A rocker that carries a drive wheel and a castor swings by 2° each way on this pin, in an indoor carrier; the pin takes up to 2,500 N, when the wheel hangs over a hole and the rocker lies on its stop. Measured from the rocker's middle, two bronze bushes with 16 mm bores reach from 15 to 31 mm out on each side, and the two bracket ears, also bored 16 mm, stand from 31.2 to 35.95 mm. The pin must stay in place by itself and come out at the depot without a press; floor dust gets near it, and 300 are needed a year.

Bending hardly matters here: even with 2,500 N in the middle between the ears, 67 mm apart, a 16 mm pin sees 42 N m and 105 MPa. Wear in small, dusty swings is what counts. The pin is therefore turned from C45, surface-hardened and ground. With that load shared evenly, the bushes press on it with only 2,500/(2 x 16 x 16) = 4.9 MPa; when the wheel is pushed up to its stop, its sideways offset can bring one bush to about 8 MPa.

It is ground to 15.96 mm, so it slides through ears and bushes by hand. A DIN 471 circlip outside each ear keeps it in. The grooves are 15.2 mm in diameter and start 0.2 mm beyond the ears, outside the loaded length, so they don't weaken it. At 84 mm long it keeps 4.75 mm of steel beyond each groove. Chamfers of 1 mm lead it into the bores.

The part in CadQuery (millimetres):

```python
"""Pivot pin. With two DIN 471 grooves."""

import cadquery as cq

PLATE = 6.35
BOSS_L = 56
PIN_D, PIN_PLAY = 16, 0.04
PIN_CLIP = (15.2, 1.1, 1)  # DIN 471 16
BUSH_T = 3
FORK_Y, EAR_STOCK = BOSS_L / 2 + BUSH_T + 0.2, 0.8  # inner face of a bracket's ear, and what is milled off each face after bending
EAR_Y = FORK_Y + PLATE - 2 * EAR_STOCK  # its outer face
PIN_GROOVE_Y = EAR_Y + 0.2
PIN_L = 84


def ring(outer, inner, length):
    return cq.Workplane("XY").circle(outer / 2).circle(inner / 2).extrude(length)


groove, wide, _ = PIN_CLIP
pin = (
    cq.Workplane("XY")
    .circle((PIN_D - PIN_PLAY) / 2)
    .extrude(PIN_L / 2, both=True)
    .edges("%CIRCLE")
    .chamfer(1)
)
for z in (PIN_GROOVE_Y, -PIN_GROOVE_Y - wide):
    pin = pin.cut(ring(PIN_D + 2, groove, wide).translate((0, 0, z)))

result = pin
```
